A wrench's ratchet pawl needs a light push, 2 to 6 N at rest, to drop into the next tooth gap. Taking the pawl's pivot as datum, with x along the handle and y across it, one end of the spring sits in a 0.5 mm radius notch of the pawl at (-2.6, -5.1) and the other in a 1 mm radius notch of a fixed spacer at (10.5, 2.8); between them lie the pawl's boss, 4.3 mm in radius, and its tail, which reaches x = 9.3 near y = 0. The spring works between plates 4 mm apart whose edge is at y = -5.5, with the spacer's face sloping from (10.4, 3.3) to (12.2, -3.4), and its ends close by about 0.6 mm at every click and 0.9 mm at the pawl's stop; it runs in grease, and 40,000 are needed a year.

A straight spring cannot join the two notches: the line between them passes 3 mm from the pivot, through the boss. The spring therefore goes round the tail as a bow of hard spring steel strip, sheared and formed on a multi-slide.

The strip stands on edge, 3.4 mm wide in the 4 mm gap, so the plates keep it in place without pinching it. One leg runs along y = -5.1, inside the plates' edge, and the other rises at x = 10.5. A single bend of 4.5 mm inner radius joins them and passes the tail with about 1 mm to spare. That radius is over 20 times the thickness, which is easy on hard strip.

The thickness of 0.2 mm keeps the bow soft. The shape drawn is the fitted one; formed about 1 mm wider between its tips, it would press with about 2.5 N, or 1.3 N with slack tolerances, below the 2 N asked. It is therefore formed about 1.5 mm wider, to 16.7 mm from tip to tip when free. The extra 0.5 mm adds about 1.2 N, which gives 3.7 N, or 2.5 N with slack tolerances and 4.9 N with tight ones, all within the 2 to 6 N asked. At the pawl's stop the bow is then closed by 2.4 mm and stressed to about 1,250 MPa, which hard strip bears.

The model, in FreeCAD:

```python
"""Pawl spring. A bow of strip on edge, as it sits between the pawl's notch and the spacer's."""

import FreeCAD as App
import Part
from FreeCAD import Vector
from math import cos, radians, sin

BOSS_R = 4.3
BACK_ANGLE = -90
SEAT_SETBACK, SEAT_ANGLE, SEAT_R = 4, 30, 0.5  # notch for the spring
SPRING_T, SPRING_W, SPRING_R = 0.2, 3.4, 4.5
SPRING_FOOT = Vector(10.5, 2.8, 0)  # its tip in the spacer's notch
SPRING_LINE = 32  # direction of its thrust from tip to tip
# Drawn as fitted; it is formed 1.5 mm wider, to 16.7 mm from tip to tip when free


def polar(length, angle):
    return Vector(length * cos(radians(angle)), length * sin(radians(angle)), 0)


SEAT = polar(BOSS_R, BACK_ANGLE) + polar(SEAT_SETBACK, BACK_ANGLE - 90)
LIP_ANGLE = BACK_ANGLE + 90 - SEAT_ANGLE
SPRING_TIP = SEAT + polar(SEAT_R / sin(radians(SEAT_ANGLE / 2)), LIP_ANGLE + SEAT_ANGLE / 2) - polar(SEAT_R, SPRING_LINE)

x0, y0 = SPRING_TIP.x, SPRING_TIP.y
x1, y1 = SPRING_FOOT.x, SPRING_FOOT.y
bend = SPRING_R + SPRING_T
centre = Vector(x1 - bend, y0 + bend, 0)

outline = [
    Vector(x0, y0, 0),
    Vector(x1 - bend, y0, 0),
    Vector(x1, y0 + bend, 0),
    Vector(x1, y1, 0),
    Vector(x1 - SPRING_T, y1, 0),
    Vector(x1 - SPRING_T, y0 + bend, 0),
    Vector(x1 - bend, y0 + SPRING_T, 0),
    Vector(x0, y0 + SPRING_T, 0),
]
edges = [
    Part.LineSegment(outline[0], outline[1]).toShape(),
    Part.Arc(outline[1], centre + polar(bend, -45), outline[2]).toShape(),
    Part.LineSegment(outline[2], outline[3]).toShape(),
    Part.LineSegment(outline[3], outline[4]).toShape(),
    Part.LineSegment(outline[4], outline[5]).toShape(),
    Part.Arc(outline[5], centre + polar(SPRING_R, -45), outline[6]).toShape(),
    Part.LineSegment(outline[6], outline[7]).toShape(),
    Part.LineSegment(outline[7], outline[0]).toShape(),
]
profile = Part.Face(Part.Wire(edges))
profile.translate(Vector(0, 0, -SPRING_W / 2))
spring = profile.extrude(Vector(0, 0, SPRING_W))

result = spring
Part.show(result)
```
